- The hard middle of a small roller on the rim of an omni wheel. It turns freely on a fixed pin, and carries a soft tread that is moulded onto it.
- Pin: stainless steel, 4 mm, held at both ends by a fork whose arms are 23 mm apart.
- Tread: 22 mm long, 37 mm diameter in the middle and 35.8 mm at its ends, with grooves 1.2 mm deep.
- One roller at times carries the whole wheel: 75 N standing, about three times that in jolts, and often near one end.
- Wet, gritty paving; no lubrication.
- 2,200 a year (44 in each robot).

At 2,200 a year a small mould pays, and PA6 runs on a steel pin without grease. The core is a wheel in small: hub, web and rim, all thin, so that it cools evenly.

The hub is 22.4 mm long and leaves 0.6 mm of play between the fork's arms. The rim is 22 mm long, like the tread, and 30 to 30.4 mm in diameter, which leaves 3.3 mm of tread in the middle and 2.1 mm under a groove.

A 2 mm web alone would bend when the load stands near the roller's end. Six ribs, 1.3 mm thick, therefore stand 3.5 mm proud on both sides of it. The parting plane lies in the middle and everything tapers away from it. The bore too opens from 4.16 mm in the middle to 4.4 mm at its ends, so two core pins can draw out.

The model, in CadQuery:

```python
"""Small core."""

import cadquery as cq

SMALL_HALF = 11
# upper half of the outline, corners (r, z)
SMALL_CORE = [(2.08, 0), (2.2, 11.2), (3.8, 11.2), (4.1, 1), (13.2, 1), (13.5, SMALL_HALF), (15, SMALL_HALF), (15.2, 0)]
WEB_FILLET = 0.7
CORE_RIBS, RIB_T, RIB_HALF, RIB_DRAFT = 6, 1.3, 4.5, 1

hub, rim = SMALL_CORE[2][0], SMALL_CORE[5][0]

# the web's inner and outer corners are rounded
turned = (
    cq.Workplane("XZ")
    .polyline(SMALL_CORE)
    .close()
    .revolve(360, (0, 0, 0), (0, 1, 0))
    .edges(cq.selectors.BoxSelector((-14, -14, 0.9), (14, 14, 1.1), boundingbox=True))
    .fillet(WEB_FILLET)
)

ribs = (
    cq.Workplane("XY")
    .polarArray((hub + rim) / 2, 180 / CORE_RIBS, 360, CORE_RIBS)
    .rect(rim - hub, RIB_T)
    .extrude(RIB_HALF, taper=RIB_DRAFT)
)

result = turned.union(ribs).mirror("XY", union=True)
```
